A guide rail 760 mm long is screwed along one slot of an aluminium lifting mast, and this part receives its screws inside the slot. The slot's opening is 8.2 mm wide between lips 2.1 mm thick. Behind them it is 16.5 mm wide down to 5 mm from the mast's face, then narrows to 8.5 mm at a depth of 9 mm; it is open at the mast's ends. There are thirteen M5 screws at a pitch of 60 mm, centred on the rail's middle, and their tips reach 7 mm below the mast's face. Each of the rail's two runner blocks pushes sideways with up to 400 N as the machine brakes. A mast has two rails, so 80 pieces a year.

Thirteen loose nuts would each have to be found and lined up under the rail. One strip slides in from the mast's end with every thread already at its pitch.

Its section must pass the narrowing slot. At 11 x 5 mm it lies under the lips down to a depth of 7.1 mm, where the slot is still 12.3 mm wide. It grips 1.4 mm of each lip along the whole rail.

The screws reach 4.9 mm into it, about one diameter, so the thread has to be steel. The sideways 400 N is held by friction. An M5 tightened to 5 kN holds about 750 N at a friction of 0.15, so one screw near a block is enough.

Bright flat bar of S235 is stocked 10 and 12 mm wide, but not 11. I take 12 x 5 mm, and 1 mm is milled off one edge. It is sawn to the rail's 760 mm, tapped right through thirteen times, and zinc plated against rust.

CAD program (FreeCAD, mm):

```python
"""Lift nut strip.

Its upper face, which bears on the slot's lips from inside, lies on z = 0, 2.1 mm below the mast's face; x runs along the rail from its middle."""

import FreeCAD as App
import Part
from FreeCAD import Vector

RAIL_PITCH, NUT_STRIP = 60, (11, 5)
LIFT_RAIL_L = 760


def spaced(count, pitch):
    return [(k - (count - 1) / 2) * pitch for k in range(count)]


def tap(d, spots, depth):
    """Cutters for threads that go down from the spots."""
    return [Part.makeCylinder(d / 2, depth, Vector(*spot), Vector(0, 0, -1)) for spot in spots]


def rail_holes(length):
    return spaced(int((length - 14) // RAIL_PITCH) + 1, RAIL_PITCH)


length = LIFT_RAIL_L

strip = Part.makeBox(length, NUT_STRIP[0], NUT_STRIP[1], Vector(-length / 2, -NUT_STRIP[0] / 2, -NUT_STRIP[1]))
strip = strip.cut(tap(5, [(x, 0, 0) for x in rail_holes(length)], NUT_STRIP[1]))

result = strip
Part.show(result)
```
